Please design the middle compound gear of a small toy drive: it slows the motion 3:1 and passes it on through a 10-tooth pinion. We need 240,000 a year.

It turns on a fixed steel pin, 2.0 mm thick. Measured outward from the housing's middle plane, it lives between a wall face at 22.6 and a rib at 28.9. The driver is an acetal pinion 10 mm away: 10 teeth, module 0.5, shifted +0.42, from 22.5 to 25.8. The driven gear is acetal too, 12 mm away: 38 teeth, module 0.5, shifted −0.42, from 25.8 to 28.5. Below 25.8 that gear has a hub 6.8 mm across, which your wheel must clear.

At worst the pinion passes 0.014 N m; top speed is about 1,000 rpm. It's greased once, for life.

Both neighbours are acetal, so this gear is nylon: unlike plastics wear each other less. It is moulded in one piece, so wheel and pinion can't slip on each other.

The wheel has 30 teeth, shifted −0.42 to suit the 10 mm centres, and is 2.2 mm wide. At 15.7 mm across it clears the neighbouring hub by 0.75 mm. The pinion is shifted +0.42, which keeps ten teeth from being undercut. It carries 0.014 / 0.0025 = 5.6 N, and its 3.2 mm length covers the whole face of the driven gear.

The bore is 2.1 mm on a land about 2 mm long at each end. The slight relief between them holds grease, and its core strips out. Small raised rings at both ends take the thrust, with 0.2 mm of float each way, so the teeth never rub on the housing. The pin gate is on the web, clear of those rings.

CAD program (FreeCAD, mm):

```python
"""Second gear."""

import math
import FreeCAD as App
import Part
from FreeCAD import Vector

DRAFT = 0.6
SLOPE = math.tan(math.radians(DRAFT))
PRESSURE_ANGLE = math.radians(20)
DRIVE_MODULE = 0.5
PINION_T = 10
SECOND_T = 30
SHIFT = 0.42
MID_WALL = (20.7, 22.6)
OUTER_RIB = 28.9
END_FLOAT = 0.2
SECOND_Y = 23.1
GEAR_W = 2.2
GEAR_END_Y = OUTER_RIB - END_FLOAT
GEAR_BORE = 2.1


def polar(radius, angle):
    return Vector(radius * math.cos(math.radians(angle)), radius * math.sin(math.radians(angle)), 0)


def turned(*corners):
    """A body of revolution about z from its (radius, height) corners."""
    points = [Vector(r, 0, z) for r, z in corners]
    profile = Part.Face(Part.makePolygon(points + points[:1]))
    return profile.revolve(Vector(0, 0, 0), Vector(0, 0, 1), 360)


def post(diameter, start, end):
    """A round post or core pin, of that diameter at end and drafted wider toward start."""
    return turned((0, start), (diameter / 2 + SLOPE * abs(end - start), start), (diameter / 2, end), (0, end))


def toothed(teeth, module, shift=0.0, backlash=0.2, tip=1.0, root=1.25):
    """An involute gear's outline, with its first tooth on +x; backlash, tip and root are in modules."""
    pitch_r = module * teeth / 2
    base_r, tip_r, root_r = pitch_r * math.cos(PRESSURE_ANGLE), pitch_r + module * (tip + shift), pitch_r - module * (root - shift)
    foot_r = max(base_r, root_r)
    mid_r = 0.6 * foot_r + 0.4 * tip_r

    def flank(radius, side, k):
        roll = math.acos(min(base_r / radius, 1))
        half = (math.pi / 2 + 2 * shift * math.tan(PRESSURE_ANGLE) - backlash / 2) / teeth + math.tan(PRESSURE_ANGLE) - PRESSURE_ANGLE - math.tan(roll) + roll
        return polar(radius, k * 360 / teeth + side * math.degrees(half))

    edges = []
    for k in range(teeth):
        if foot_r > root_r:
            edges.append(Part.LineSegment(flank(root_r, -1, k), flank(foot_r, -1, k)).toShape())
        edges.append(Part.Arc(*(flank(r, -1, k) for r in (foot_r, mid_r, tip_r))).toShape())
        edges.append(Part.LineSegment(flank(tip_r, -1, k), flank(tip_r, 1, k)).toShape())
        edges.append(Part.Arc(*(flank(r, 1, k) for r in (tip_r, mid_r, foot_r))).toShape())
        if foot_r > root_r:
            edges.append(Part.LineSegment(flank(foot_r, 1, k), flank(root_r, 1, k)).toShape())
        edges.append(Part.LineSegment(flank(root_r, 1, k), flank(root_r, -1, (k + 1) % teeth)).toShape())
    return Part.Face(Part.Wire(edges))


def drive_wheel(teeth, start, end, module=DRIVE_MODULE):
    small = teeth == PINION_T
    outline = toothed(teeth, module, SHIFT if small else -SHIFT, tip=0.82 if small else 1.15, root=1.35 if small else 1.25)
    return outline.translated(Vector(0, 0, start)).extrude(Vector(0, 0, end - start))


def running_bore(start, end):
    """Runs on a gear pin, on a land at each end; the relief between them holds grease. Its core strips out."""
    land, length = GEAR_BORE / 2, min(3, (end - start) / 3)
    return turned((0, start), (land + 0.2, start), (land, start + 0.2), (land, start + length), (land + SLOPE * (end - start - 2 * length), end - length - 0.2), (land, end - length), (land, end), (0, end))


def make_second_gear():
    start = MID_WALL[1] + END_FLOAT
    gear = drive_wheel(SECOND_T, SECOND_Y, SECOND_Y + GEAR_W)
    gear = gear.fuse(drive_wheel(PINION_T, SECOND_Y + GEAR_W, GEAR_END_Y - 0.2))
    gear = gear.multiFuse([post(4.2, SECOND_Y, start), post(3.9, GEAR_END_Y - 0.2, GEAR_END_Y)])  # thrust faces
    gear = gear.removeSplitter()
    return gear.cut(running_bore(start, GEAR_END_Y)).removeSplitter()


result = make_second_gear()
Part.show(result)
```
